The air valve of a spray gun needs its moving closure. It rides on a 3 mm stainless rod that the trigger pushes back 9.8 mm.

Datum: the seat, a sharp edge where a 7 mm throat opens in a flat floor. With the valve shut:
- the rod comes through the throat and ends 5 mm behind the seat; it has a groove, 2.3 mm across, from 1.9 to 3.5 mm;
- a spring, 6.2 mm inside and 7.8 mm outside, should bear 3.5 mm behind the seat. It presses with 9 N shut and 20 N open, and needs centring;
- a sleeve of 10 mm bore begins at 1 mm, and the closure moves back into it. Air must pass round it through at least 18 mm².

Compressed air acts from behind, 3.5 bar in use and 12 bar at worst. It must seal without lapping the seat. We build 20,000 guns a year.

A soft cone on a sharp metal edge seals without lapping, so the piston is HDPE, injection-moulded straight onto the rod. The plastic fills the rod's groove and needs no screw or glue.

The nose is a 90° cone from 5 mm to 8.6 mm across. It meets the 7 mm edge about halfway up, dips 1 mm into the throat and finds its own centre. At 12 bar the air adds 1.2 × 38.5 = 46 N to the spring's 9 N, all of it pressing the valve shut.

At 8.6 mm in the 10 mm sleeve, the air has π/4 × (10² − 8.6²) = 20.5 mm² to pass.

The back face lies 4.5 mm behind the nose, which puts the spring 3.5 mm behind the seat. A stub, 5.8 mm across and slightly tapered, centres the coil and covers the rod's end. The body behind the cone has a little draft, so the piece leaves the mould cleanly.

The part in OpenSCAD (millimetres):

```openscad
// Air piston. z runs back from its nose, which lies 1 mm ahead of the seat when the valve is shut.

$fn = 96;

NEEDLE_D = 3;
PISTON_D = 8.6;
PISTON_NOSE = 5;
PISTON_BACK = 4.5;
PISTON_HOLE = 6;
PISTON_RIM = (PISTON_D - PISTON_NOSE) / 2;  // a 90 degree cone
PISTON = [
    [PISTON_NOSE / 2, 0],
    [PISTON_D / 2, PISTON_RIM],
    [PISTON_D / 2 - 0.05, PISTON_BACK],
    [2.9, PISTON_BACK],
    [2.8, 8.5],
];
ROD_CHAMFER = 0.3;
ROD_GROOVE = [2.3, PISTON_HOLE - 3.1, PISTON_HOLE - 1.5];  // the piston is moulded into it

// The solid that a profile sweeps about z.
module revolved(profile) {
    rotate_extrude()
        polygon(concat(
            [[0, profile[0][1]]],
            profile,
            [[0, profile[len(profile) - 1][1]]]
        ));
}

module rod() {
    groove_d = ROD_GROOVE[0];
    groove_start = ROD_GROOVE[1];
    groove_end = ROD_GROOVE[2];
    revolved([
        [NEEDLE_D / 2, -1],
        [NEEDLE_D / 2, groove_start],
        [groove_d / 2, groove_start],
        [groove_d / 2, groove_end],
        [NEEDLE_D / 2, groove_end],
        [NEEDLE_D / 2, PISTON_HOLE - ROD_CHAMFER],
        [NEEDLE_D / 2 - ROD_CHAMFER, PISTON_HOLE],
    ]);
}

difference() {
    revolved(PISTON);
    rod();
}
```
